Design the face half of a baby dinosaur's head, which a child slaps and chews. Its origin is on the neck's axis; heights are from there and depths run forward from the seam plane through that axis.

At the seam the head is 81.6 mm wide, 30 mm up. The back half has a 1.6 mm deep rebate inside its edge, leaving 0.95 mm of skin. The neck, 33 mm across, enters from below up to 35.5 mm. A collar lies 28.5 mm below the origin; the head drops 16 mm and must leave 12 mm.

Two 2.9 mm screws come from behind. The lower arrives 22 mm up through a tube, 11 mm across, that ends 36 mm forward; it carries half of a 350 N slap. The upper arrives 60 mm up, through a cap's stem whose front face is 13 mm forward. That stem, 22 x 26 mm at its foot, enters through the crown, 89 mm up. 200,000 yearly.

The widest outline lies on the seam, so the face draws straight forward from a two-plate mould. ABS takes the slaps and gives a good surface; the wall is 2 mm.

The muzzle reaches 56 mm forward. Two round nostril ridges run back into it along the draw, so they need no side cores.

A 1.5 mm lip, about half the wall thick, slips inside the back half's rebate and lines up the skins.

Each screw has a 5.8 mm boss tied by a web to a thin sleeve. The lower sleeve reaches 3 mm over the end of the tube. It passes the slap on directly: 175 N on 11 x 3 mm is about 5 MPa, so the screw isn't bent. The upper boss ends against the cap's stem, so driving the screw clamps the stem.

Half openings for the neck and for the stem are formed by the core.

The part in FreeCAD (millimetres):

```python
"""Head front."""

from math import dist, radians, tan

import FreeCAD as App
import Part
from FreeCAD import Vector

WALL = 2
TAPER = 0.6  # draft, degrees
DRAFT = tan(radians(TAPER))
FIT = 0.1  # a side, in fixed seats
SCREW_D = 2.9
PILOT_D = 2.3
NECK_R = 16.5
CHEEK_Z = 30
CHEEK = [(0, -31.2), (16.5, -29.2), (27, -23.8), (35, -16), (39.5, -7.5), (40.8, 0), (39, 8), (34, 15), (25, 20.6), (13, 24), (0, 25)]
MUZZLE = [(-56, 0.04, 6), (-54.3, 0.28, 5.8), (-50, 0.51, 5.2), (-43, 0.71, 4), (-34, 0.85, 2.4), (-24, 0.93, 1.1), (-12, 0.98, 0.3), (0, 1, 0),
          (11, 0.96, 0), (21, 0.84, 0), (30, 0.64, 0), (36.5, 0.35, 0), (39, 0.04, 0)]  # y, scale and rise of the cheek outline
CROWN_H, CROWN_R, CROWN_SLOPE = 89, 11, 0.05
SKULL = [(26, 18), (33.5, 30), (34.9, 43), (34, 50), (31.4, 58), (27, 70), (21, 81), (CROWN_R, CROWN_H)]
NOSTRIL_AT, NOSTRIL_R, NOSTRIL_W = (17.2, 42.8), 7, 6.6
NOSTRIL = [(-60, -48.0), (-32, -48.5), (-4, -47.2), (24, -44.9), (52, -42.7), (80, -42.6), (108, -45.3), (136, -46.6)]  # angle round the nostril, y of its crest
SEAM_LIP = 1.5  # the front shell laps into the back one
POST_D = 11
SLEEVE_T = 1
NECK_POST_Z, NECK_POST_Y, NECK_POST_IN = 22, -36, 3  # the lower well passes through the neck and ends in its sleeve
CAP_POST_Z = 60  # the upper screw passes through the cap's stem
STEM_W = 22
STEM_D = 26
STEM_END = 6
STEM_FRONT = -STEM_D / 2 - 0.1


def spline(points, **options):
    """A smooth edge through the points."""
    curve = Part.BSplineCurve()
    curve.interpolate(points, **options)
    return curve.toShape()


def loft(rows):
    """A smooth solid through closed wires."""
    return Part.makeLoft(rows, True, False, False, 8)


def inset(curve, wall):
    """The curve that lies one wall inside this one."""
    along = [0.0]
    for a, b in zip(curve, curve[1:]):
        along.append(along[-1] + dist(a, b))
    edge = spline([Vector(r, z, 0) for r, z in curve], Parameters=along)
    ways = [edge.tangentAt(u) for u in along]
    return [(r - wall / way.y, z) if way.y > abs(way.x) else (r, z + wall / way.x) for (r, z), way in zip(curve, ways)]


def drafted(at, d, length, way=-1):
    """A boss or hole towards the front that narrows (-1) or widens (1) by the draft."""
    return Part.makeCone(d / 2, d / 2 + way * length * DRAFT, length, at, Vector(0, -1, 0))


def head_body(wall):
    """Skull and muzzle as one solid, less a wall."""
    across, up = 1 - wall / max(x for x, _ in CHEEK), 1 - 2 * wall / (CHEEK[-1][1] - CHEEK[0][1])
    outline = CHEEK + [(-x, z) for x, z in CHEEK[-2:0:-1]]
    rows = []
    for y, size, rise in MUZZLE:
        y *= 1 - wall / abs(MUZZLE[0 if y < 0 else -1][0])
        points = [Vector(x * size * across, y, CHEEK_Z + rise + z * size * up) for x, z in outline]
        rows.append(Part.Wire([spline(points, PeriodicFlag=True)]))
    skull = [Vector(0, r, z) for r, z in inset(SKULL, wall)]
    bottom = Vector(0, 0, skull[0].z)
    top = Vector(0, 0, skull[-1].z + CROWN_R * CROWN_SLOPE)
    profile = Part.Wire([spline(skull), Part.makePolygon([skull[-1], top, bottom, skull[0]])])
    cranium = Part.Face(profile).revolve(Vector(0, 0, 0), Vector(0, 0, 1), 360)
    return loft(rows).fuse(cranium)


def nostrils(wall):
    """Two round ridges that run back into the muzzle along the mould's draw, less a wall."""
    r, depth = NOSTRIL_W / 2 - wall, 22
    start, end = Vector(-r, r, 0), Vector(r, r, 0)
    crest = Part.Wire([
        Part.Arc(start, Vector(0, 0, 0), end).toShape(),
        Part.makePolygon([end, Vector(r + 0.5, depth, 0), Vector(-r - 0.5, depth, 0), start]),
    ])
    rows = []
    for angle, y in NOSTRIL:
        turn = App.Placement(Vector(NOSTRIL_AT[0], y + wall, NOSTRIL_AT[1]), App.Rotation(Vector(0, 1, 0), -angle))
        row = crest.copy()
        row.Placement = turn * App.Placement(Vector(NOSTRIL_R, 0, 0), App.Rotation())
        rows.append(row)
    ridge = loft(rows)
    return ridge.fuse(ridge.mirror(Vector(0, 0, 0), Vector(1, 0, 0)))


def head_openings():
    """The holes for the neck and the cap's stem."""
    gap = 2 * ((CROWN_H - CAP_POST_Z + STEM_END) * DRAFT + FIT)
    neck = Part.makeCylinder(NECK_R + FIT, 14, Vector(0, 0, -6))
    w, d, h = STEM_W + gap, STEM_D + gap, 24
    return neck.fuse(Part.makeBox(w, d, h, Vector(-w / 2, -d / 2, CROWN_H - h / 2)))


def front_room(wall, lip):
    """All that lies before the seam, and a lip behind it, a wall under the skin."""
    room = Part.makeBox(120, 70, 120, Vector(-60, -70, -10))
    return head_body(wall).common(room.translated(Vector(0, lip, 0))).fuse(room)


sleeve, length = POST_D + 2 * FIT, 25


def boss(y, z, socket):
    """A screw post, tied to a thin sleeve by a web."""
    tip, seat = Vector(0, y, z), Vector(0, y + socket, z)
    w, h = SLEEVE_T / 2, (sleeve + SLEEVE_T) / 2
    grow = length * DRAFT
    web = Part.makeWedge(
        -w - grow, y - length, z - h - grow, z - h, -w,
        w + grow, y, z + h + grow, z + h, w,
    )
    return (
        drafted(seat, sleeve + 2 * SLEEVE_T, length, 1)
        .cut(drafted(seat, sleeve, length))
        .fuse(web)
        .fuse(drafted(tip, 2 * SCREW_D, length, 1))
        .cut(drafted(tip, PILOT_D + 0.1, length))
    )


bosses = (
    boss(NECK_POST_Y, NECK_POST_Z, NECK_POST_IN)
    .fuse(boss(STEM_FRONT, CAP_POST_Z, 0))
    .common(head_body(WALL / 2))
)
shell = (
    head_body(0)
    .fuse(nostrils(0))
    .cut(nostrils(WALL))
    .cut(head_body(WALL))
    .cut(head_openings())
    .common(front_room(WALL / 2 + FIT / 2, SEAM_LIP))
    .fuse(bosses)
)

result = shell.removeSplitter()
Part.show(result)
```
